On a humanoid robot's upper arm, a flat 44 mm long faces the forearm. A window starts 3 mm below its top edge and runs on past its lower end, narrowing from 40 mm wide at the top to 32 mm at the flat's lower end. Close the window and soften the touch when the forearm folds up.

Measure down from a line across the flat, 5 mm below its top edge. Beside the window there is no land at the top. At 8 mm down the flat reaches 23 mm from centre on the inner side, and about 25 mm near the bottom. On the outer side it is cut off at 22.2 mm, to clear the forearm's plate, whose inner face is 23.5 mm from centre. The elbow housing begins just past the lower end. The window cuts through its wall there, and the elbow drive lies 3 mm deeper.

Fully folded, the forearm's 64 mm barrel stops 3.4 mm off the flat near the top and 2.5 mm off at 19 mm down. A squeeze under 1 mm is welcome. If control fails, the elbow can press with about 570 N. Indoor use; 3,000 a year.

A single rubber sheet can both close the window and cushion the forearm. I make its body 41 mm long, from 4 mm above the line to 37 mm below it, which keeps it off the elbow housing. It is 45 mm wide. From 8 mm down its inner edge lies within the land, and its outer edge overhangs by 0.3 mm, 1 mm clear of the forearm's plate. That leaves at least 3 mm a side there for bonding. Above that it only bridges the gap, up to the land over the window.

At 3 mm thick it is pushed in by about 0.5 mm where the barrel comes closest, and just clears it at the top. The touch is therefore soft and starts gradually.

It is a buffer for a controlled fold and no end stop: under the full 570 N the sheet would sag into the window.

The body's lower corners have a radius of 4 mm, and are less likely to lift than sharp ones. The upper ones have 10 mm, to follow the arm's round sides. A steel-rule die cuts it from sheet.

Both ends are shaped to close the window. A top edge 1 mm below the line would leave a slot of about 3 mm above it. At 4 mm above the line it lies nearly 2 mm deep on the land over the window. A straight lower edge would leave nearly 4 mm open to the elbow drive, so a tongue 28 mm wide reaches 40.5 mm down, about 1 mm short of the drive. It has 1.5 to 2 mm of play on each side, for the die and for placing by hand.

At the window's two top corners the arm's sides curve away behind the sheet, and leave slits up to 1.5 mm high and 2 to 3 mm long. A bead of silicone sealant fills them once the sheet is bonded.

The part in FreeCAD (millimetres):

```python
"""Arm pad. It shuts the upper arm's window, and takes the knock of the folding forearm."""

import FreeCAD as App
import Part
from FreeCAD import Vector

PAD = dict(half=22.5, span=(-4, 37), top_corner=10, corner=4, tongue=(14, 40.5, 2), thick=3)  # tongue: half its width, its end and its corners


def plate(u, half):
    """A plate from u[0] to u[1] along x, and half to each side of the x axis."""
    return Part.makeBox(u[1] - u[0], 2 * half, PAD["thick"], Vector(u[0], -half, 0))


def round_corners(shape, x, r):
    """Rounds the upright edges at x."""
    middle = PAD["thick"] / 2
    edges = [e for e in shape.Edges if abs(e.CenterOfMass.x - x) < 1e-4 and abs(e.CenterOfMass.z - middle) < 1e-4]
    return shape.makeFillet(r, edges)


pad = plate(PAD["span"], PAD["half"])
pad = round_corners(pad, PAD["span"][0], PAD["top_corner"])
pad = round_corners(pad, PAD["span"][1], PAD["corner"])

half, end, radius = PAD["tongue"]
tongue = round_corners(plate((0, end), half), end, radius)
pad = pad.fuse(tongue).removeSplitter()  # it shuts the window down to the elbow drive

result = pad
Part.show(result)
```
